A lifting table, a 5 mm steel plate with welded ribs, rests on four screw-driven columns and is guided by four posts. This part joins one column and one post to the plate. 400 a year.

Datum: the column's axis; distances run towards the table's middle.

- The column is 62 mm in diameter, with four M6 threads on a 47 mm circle. It pushes up with 4.1 kN at worst.
- The post is 20 mm in diameter, at 84 mm, with an M8 thread in its end. It brings 420 N sideways.
- With the table down, a 24 mm lead screw stands 6 mm out of the column's top.
- An M10 eye bolt at 47 mm helps to hoist the 230 kg vehicle on four points.
- Two ribs leave 68 mm between them.
- Column and post must stand square to the table after welding, or the lift jams.

Strength is easy here; squareness is not. The deck plate is too thin to machine and warps when welded, so this pad adds metal that can be cut afterwards.

It is 12 mm S355, laser-cut to 160 × 68 mm so that it fills the space between the ribs. Once the deck is welded, the seats of all four pads are milled in one set-up, 2 mm deep: 64 mm in diameter for the column and 24 for the post. They are masked when the deck is coated. 10 mm of steel remains over them.

A 26 mm bore lets the lead screw pass when the table is down. The column's screws have 7 mm holes and the post's a 9 mm hole, which leave play to settle the parts before tightening.

The eye bolt's M10 thread uses the full 12 mm, between column and post.

The part in CadQuery (millimetres):

```python
"""Column pad, seats down.

The origin is the middle of its underside. The column's axis stands at x = 34, and the table's middle lies towards -x.
COLUMN_PAD_X, EYE_X, LIFT_X and GUIDE_X are distances from the table's middle.
"""

import math
import cadquery as cq

SEAT_SUNK = 2
COLUMN_PAD, COLUMN_PAD_X, COLUMN_PAD_T, COLUMN_PAD_HOLE = (160, 68), 324, 12, 7
PAD_SEATS, PAD_BORE = (64, 24), 26  # the seats of column and post are milled in one set-up of the welded deck
EYE_X = 311
LIFT_X = 358
GUIDE_X = 274
COLUMN_PCD = 47
CLEAR = {3: 3.4, 4: 4.5, 5: 5.5, 6: 6.6, 8: 9, 10: 11}


def ring(pcd, count, start=0):
    """Points on a bolt circle."""
    return [(pcd / 2 * math.cos(a), pcd / 2 * math.sin(a)) for a in (math.radians(start + 360 * k / count) for k in range(count))]


PAD_COLUMN_HOLES, PAD_POST_HOLE = [(LIFT_X - COLUMN_PAD_X + u, v) for u, v in ring(COLUMN_PCD, 4, 45)], (GUIDE_X - COLUMN_PAD_X, 0)
PAD_COLUMN = (LIFT_X - COLUMN_PAD_X, 0)
PAD_EYE = (EYE_X - COLUMN_PAD_X, 0)

pad = (
    cq.Workplane("XY")
    .rect(*COLUMN_PAD)
    .pushPoints([PAD_COLUMN]).circle(PAD_BORE / 2)
    .pushPoints(PAD_COLUMN_HOLES).circle(COLUMN_PAD_HOLE / 2)
    .pushPoints([PAD_POST_HOLE]).circle(CLEAR[8] / 2)
    .pushPoints([PAD_EYE]).circle(10 / 2)
    .extrude(COLUMN_PAD_T)
)
for d, at in zip(PAD_SEATS, (PAD_COLUMN, PAD_POST_HOLE)):
    pad = pad.cut(cq.Workplane("XY").pushPoints([at]).circle(d / 2).extrude(SEAT_SUNK))

result = pad
```
